- Bridges two fixed contacts of a 1250 A switch. Eight blades share a pole, four on each face, so each carries 156 A.
- Datum: the blade's middle, and the mid-plane of the contacts.
- The contacts are 10 mm thick and begin 42 mm from the middle, at both ends.
- Four blades lie side by side in a carrier's recess 33.2 mm wide. They form two pairs, and between the blades of each pair passes a 6 mm screw, whose axis is 4.15 mm from either blade's centre line. It must keep both from sliding endwise.
- A spring stack on that screw presses both blades with 130 N when it is 7.5 mm high. Its outer seat is 20 mm from the mid-plane.
- The blades slide sideways onto the contacts, greased, over a wedge-shaped tip.
- Room: the gate in the steel arc plates is open to 63 mm from the middle and 15 mm from the mid-plane.
- 12 800 a year.

At 12 800 a year the blade should need almost no machining. It is sawn from drawn ETP copper strip that already has its section and its two bevels, then notched and silvered.

**Section.** 8 mm wide, so that four fit the recess with 0.3 mm between them. 7.5 mm thick, which is what contact and spring leave: 20 - 5 - 7.5. That gives 156 / 59 = 2.6 A/mm².

**Length.** 120 mm laps each contact by 18 mm and leaves 3 mm at each end in the arc plates' gate.

**Notch.** A half-round of 6.2 mm in one side lets the screw between two blades hold both lengthwise. Two blades are drilled as one hole, with a 0.3 mm shim between them. The copper beside it has about 4.2 A/mm², but only over 6 mm, and the full section on both sides draws the heat off.

**Bevels.** 1 mm on both long edges of the contact face, because the blade travels sideways and would otherwise scrape the silver with a sharp edge.

Narrow blades each find their own seat, where one wide plate would touch in a few spots.

The model, in CadQuery:

```python
"""Contact blade. Runs in contact grease. Two lie side by side, and the screw between them holds both by their notches.
z = 0 is the contact face, which lies 5 mm from the mid-plane of the contacts when the switch is closed."""

import cadquery as cq

BLADE = (8, 120, 7.5)
BLADE_BEVEL = 1
BLADE_PITCH = 8.3
BLADE_PIN_D = 6
BLADE_HOLE = BLADE_PIN_D + 0.2

result = (
    cq.Workplane("XY")
    .box(*BLADE, centered=(True, True, False))
    .faces("<Z")
    .edges("|Y")
    .chamfer(BLADE_BEVEL)
    .faces(">Z")
    .workplane(origin=(0, 0, 0))
    .pushPoints([(BLADE_PITCH / 2, 0)])
    .hole(BLADE_HOLE)
)
```
